A drone's landing legs are tied together by crossbars. At each joint a two-piece clamp grips both tubes; design one of the two pieces.

1. Datum: where the axes of leg and bar cross. The leg is 25.4 mm in diameter and runs through.
2. The bar is 22.2 mm in diameter, starts 17.5 mm from the datum, and makes 83.6 degrees with the upper part of the leg.
3. Both tubes have cross holes square to the plane of their axes: 5 mm in the leg at the datum, 4.5 mm in the bar at 33 mm.
4. The opposite piece stops 0.3 mm short of that plane.
5. The gear uses M4 x 40 bolts with 5 mm lock nuts throughout.
6. A fully laden landing at 3 g pulls about 160 N along the bar.
7. Mud, fertiliser and hosing down.
8. 200,000 a year.

The part has to wrap half of two tubes that meet slightly off square, so I mould it in PA6-GF30. Parting it on the plane of the tubes' axes lets an open-and-shut tool form both troughs without slides.

The walls over the tubes are 3.2 mm. The leg's trough is 44 mm long. The bar's reaches 46 mm from the leg's axis and so holds 28.5 mm of bar. I stop the joint face 0.3 mm short of the axes, which leaves 0.6 mm between the two pieces, so the bolts squeeze the tubes before the faces can meet.

One 4.5 mm hole lies over each tube's cross hole. The bolts therefore lock the joint as well as clamp it, and 160 N is little for them. Flat pads 16.5 mm from the plane give a 33 mm grip, which leaves 7 mm of an M4 x 40 for its nut. The end faces lean by 1 degree for release.

CAD program (CadQuery, mm):

```python
"""Tee cap. The origin is the datum, and z runs down the leg."""

import math
import cadquery as cq

DRAFT = 1  # usual draft of moulds and dies
CLEAR = {3: 3.4, 4: 4.5, 5: 5.5}  # clearance holes
LEG_D = 25.4
LEG_SPLAY = 0.115
LEG_RAKE = 0.2
BAR_D = 22.225
TEE_L = 44
TEE_REACH = 46
TEE_BOLT = 33
TEE_GAP = 0.6
BOLT_PAD = 16.5
Y = cq.Vector(0, 1, 0)
Z = cq.Vector(0, 0, 1)


def slope(angle):
    return math.tan(math.radians(angle))


def trim(body, point, normal):
    """Cuts away what lies beyond a plane."""
    beyond = cq.Workplane(cq.Plane(origin=point, normal=normal)).rect(200, 200).extrude(100)
    return body.cut(beyond)


LEG_WAY = cq.Vector(LEG_SPLAY, LEG_RAKE, -1).normalized()
BAR_LEAN = math.asin(LEG_WAY.x)
TEE_BAR = cq.Vector(math.cos(BAR_LEAN), 0, -math.sin(BAR_LEAN))  # the crossbar's axis in the tee


def make_tee_saddle():
    """Half of the clamp that joins a crossbar to a leg; two bolts draw it against its mirror image."""
    along_bar = cq.Plane(origin=(0, 0, 0), xDir=(0, -1, 0), normal=TEE_BAR)

    tee = cq.Workplane("XY").cylinder(TEE_L, LEG_D / 2 + 3.2)
    tee = tee.union(cq.Workplane(along_bar).circle(BAR_D / 2 + 3.2).extrude(TEE_REACH))

    tee = trim(tee, (0, TEE_GAP / 2, 0), (0, -1, 0))
    for end, normal in ((Z * (TEE_L / 2), Z), (Z * (-TEE_L / 2), Z * -1), (TEE_BAR * TEE_REACH, TEE_BAR)):
        tee = trim(tee, end, normal + Y * slope(DRAFT))

    for spot in (cq.Vector(0, 0, 0), TEE_BAR * TEE_BOLT):
        boss = (
            cq.Workplane("ZX", origin=(spot + Y * 5).toTuple())
            .circle(10.4 / 2)
            .extrude(BOLT_PAD - 5, taper=DRAFT)
        )
        hole = cq.Workplane("ZX", origin=spot.toTuple()).circle(CLEAR[4] / 2).extrude(BOLT_PAD)
        tee = tee.union(boss).cut(hole)

    tee = tee.cut(cq.Workplane("XY").cylinder(2 * TEE_L, LEG_D / 2))
    return tee.cut(cq.Workplane(along_bar).circle(BAR_D / 2).extrude(TEE_REACH))


part = make_tee_saddle()

result = part.mirror("XZ")
```
